Deck of a robot carriage, 40 a year. Datum: arm axis, top face; x across, y rearward.

Below:
- Runner blocks, 86 wide, at x ±320, y −535 and 265; M12 on 60 × 60; tops at −25. The right pair locates sideways.
- Welded absorber blocks, x −241, both ends.
- Switch dog: M8, (−150, −535 ±60).

Above:
- Arm foot: M20 at (±200, ±165), (±165, ±200); 16 mm dowels (±205, −110).
- Drive: M16 at (106 ±122, −573/−545), (106 ±40, −558); 12 mm dowels (106 ±80, −523).
- Jack: M10, (−62, −543 ±22).
- Tow arm: M10, (183/207, −285 ±38).
- Cable ties: M6, (255, −45), (215, 250).
- Tray brackets, M8 from below: radii 383/422 at 127°, 232°, 284°; 244/268 at 180°; 324/342 at 42°, 62°.

Loads: 8.7 kN m sideways, 12 kN thrust.

Everything on the carriage meets here, so one thick plate beats a welded frame: every seat comes from the same faces. It is flame-cut from normalised S235, 730 × 985 mm. The absorber blocks are welded on before the top is faced.

The sideways moment puts 8.7 / 0.64 = 13.6 kN on one rail, acting 120 mm outside the arm's bolts. Counting only 450 mm of width at 27 mm thick, that gives about 30 MPa.

The blocks sit in rebates 2 mm deep. On the right the shoulder lies exactly at the blocks' edge, x = 277, and guides them. On the left it keeps 0.5 mm clear, so the rails do not fight each other.

M20 threads run through the full 27 mm, and the screws enter 25 mm. Tray screws are sunk from below. A 260 mm hole in the middle saves 11 kg.

The model, in CadQuery:

```python
"""Carriage plate."""

import math
import cadquery as cq


def polar(r, angle):
    return (r * math.cos(math.radians(angle)), r * math.sin(math.radians(angle)))


def grid(us, vs):
    return [(u, v) for u in us for v in vs]


def both(size):
    return (-size, size)


SIDES = both(1)
CLEAR = {8: 9, 12: 13.5}
SINK = {8: 14.5}
S_Y = 735
RAIL_X = 320
RUNNER_W, RUNNER_Y = 86, (200, 1000)
DRIVE_X, DRIVE_Y = 106, 12
DOG_Y = 200
SWITCH_X = -150
CARRIAGE_W, CARRIAGE_FRONT, CARRIAGE_REAR, CARRIAGE_T = 730, 110, 1095, 27
CARRIAGE_REBATE, CARRIAGE_R, CARRIAGE_OPENING = 2, 12, 260
DRIVE_PLATE_M, DRIVE_PLATE_GROOVE_Y, DRIVE_PLATE_DOWEL = 16, 200, 12
JACK_X, JACK_Y = -168, 180
TOW_Y = 450
BASE_HOLES = grid(both(200), both(165)) + grid(both(165), both(200))
BASE_DOWELS, BASE_DOWEL = [(-205, -110), (205, -110)], 16  # the second stands in a slot of the foot
DECK_TIES = [(255, -45), (215, 250)]

RUNNERS = grid(both(RAIL_X), RUNNER_Y)
RUNNER_HOLES = [(x + u, y + v - S_Y) for x, y in RUNNERS for u, v in grid(both(30), both(30))]
DRIVE_HOLES = [(DRIVE_X + u, DRIVE_Y + v - S_Y) for u, v in grid(both(122), (150, 178)) + grid(both(40), [165])]
TOW_HOLES = [(x, TOW_Y + v - S_Y) for x, v in grid((183, 207), both(38))]
DRIVE_DOWELS = [(DRIVE_X + u, DRIVE_Y + DRIVE_PLATE_GROOVE_Y - S_Y) for u in both(80)]
JACK_HOLES = [(DRIVE_X + JACK_X, DRIVE_Y + JACK_Y + v - S_Y) for v in both(22)]
REBATE_X = (RUNNER_W / 2 - RAIL_X + 0.5, RAIL_X - RUNNER_W / 2)
DOG_HOLES = [(SWITCH_X, DOG_Y + v - S_Y) for v in both(60)]
RING_HOLES = (
    grid_post := [polar(r, a) for a in (127, 232, 284) for r in (383, 422)]
) + [polar(r, 180) for r in (244, 268)] + [polar(r, a) for a in (42, 62) for r in (324, 342)]

plate = (
    cq.Workplane("XY")
    .moveTo(0, (CARRIAGE_FRONT + CARRIAGE_REAR) / 2 - S_Y)
    .rect(CARRIAGE_W, CARRIAGE_REAR - CARRIAGE_FRONT)
    .extrude(-CARRIAGE_T)
    .edges("|Z")
    .fillet(CARRIAGE_R)
)

for d, spots in [
    (CARRIAGE_OPENING, [(0, 0)]),
    (CLEAR[12], RUNNER_HOLES),
    (20, BASE_HOLES),
    (BASE_DOWEL, BASE_DOWELS),
    (DRIVE_PLATE_M, DRIVE_HOLES),
    (DRIVE_PLATE_DOWEL, DRIVE_DOWELS),
    (10, TOW_HOLES + JACK_HOLES),
    (8, DOG_HOLES),
    (6, DECK_TIES),
    (CLEAR[8], RING_HOLES),
]:
    plate = plate.cut(
        cq.Workplane("XY", origin=(0, 0, -CARRIAGE_T)).pushPoints(spots).circle(d / 2).extrude(CARRIAGE_T)
    )

# Counterbores for the cap screws of the ring, from below
plate = plate.cut(
    cq.Workplane("XY", origin=(0, 0, -CARRIAGE_T)).pushPoints(RING_HOLES).circle(SINK[8] / 2).extrude(8 + 1)
)

# Rebates over the runners
for x, side in zip(REBATE_X, SIDES):
    plate = plate.cut(
        cq.Workplane("XY")
        .box(CARRIAGE_W, 2 * CARRIAGE_REAR, CARRIAGE_REBATE, centered=(True, True, False))
        .translate((x + side * CARRIAGE_W / 2, 0, -CARRIAGE_T))
    )

result = plate
```
